Each flap of a sailplane drone needs a hinge along the wing's flat underside. Wing skin and flap end 0.5 mm either side of the hinge line, and their undersides are level. The flap runs from 1.5 to 951 mm along the panel and must swing 60 degrees down and 5 up, with as little air as possible leaking through the gap. Its push rod pulls or pushes with up to 280 N at one point, 419 mm along (the servo's peak 1.8 N m on the 6.5 mm of lever that its leaning arm has left with the flap fully down), and the air adds about 18 N over the whole length. The hinge has to work in rain and salt air without grease, and may stand no more than 0.5 mm proud of the surface. Two per aircraft, 80 a year.

A row of pinned hinges would leave the gap open, and each would need a pocket in a thin skin. A single strip of aramid cloth glued across the gap is hinge and seal at once. It has no play and nothing to rust, and aramid stands repeated folding.

It is 24 wide, so each side has 11.5 of glued width beyond the gap. If the rod's 280 N spreads over only 50 of length, the glue sees 280 / (50 × 11.5) = 0.5 MPa in shear and the cloth, 0.3 thick, 19 MPa. Both are low. At 0.3 it also stays within the height allowed.

Peel is the weak spot. With the flap 60 degrees down the strip lies inside the fold, and the rod's push lifts it off the flap's underside with 280 / 50 = 5.6 N per mm of length. An ordinary epoxy peels at a few N/mm, so the glue alone is not shown to hold a stalled servo. Before any hinge is fitted, a sample 50 long, bonded to a piece of flap, must hold 280 N pulled at 60 degrees to its face. If it peels, the strip must also be sewn through the flap with aramid thread, 3 behind the flap's front edge, in stitches 5 apart for 50 on each side of the rod.

The strip is 941.5 long and stops 4 short of the flap at each end, so no loose corner stands in the airflow. It is a plain rectangle, symmetric about the hinge line, and fits either wing. A laser cuts it from the roll.

The model, in CadQuery:

```python
"""Flap hinge."""

import cadquery as cq

TAPE = (24, 0.3)  # the aramid hinge
SURFACES = {"flap": dict(ends=(1.5, 951))}


def plate(outline, thick):
    """A piece of sheet about its middle plane."""
    return outline.extrude(thick / 2, both=True)


def make_hinge_tape(name):
    a, b = SURFACES[name]["ends"]
    plan = cq.Workplane("XY").center(0, (a + b) / 2).rect(TAPE[0], b - a - 8)
    return plate(plan, TAPE[1])


result = make_hinge_tape("flap")
```
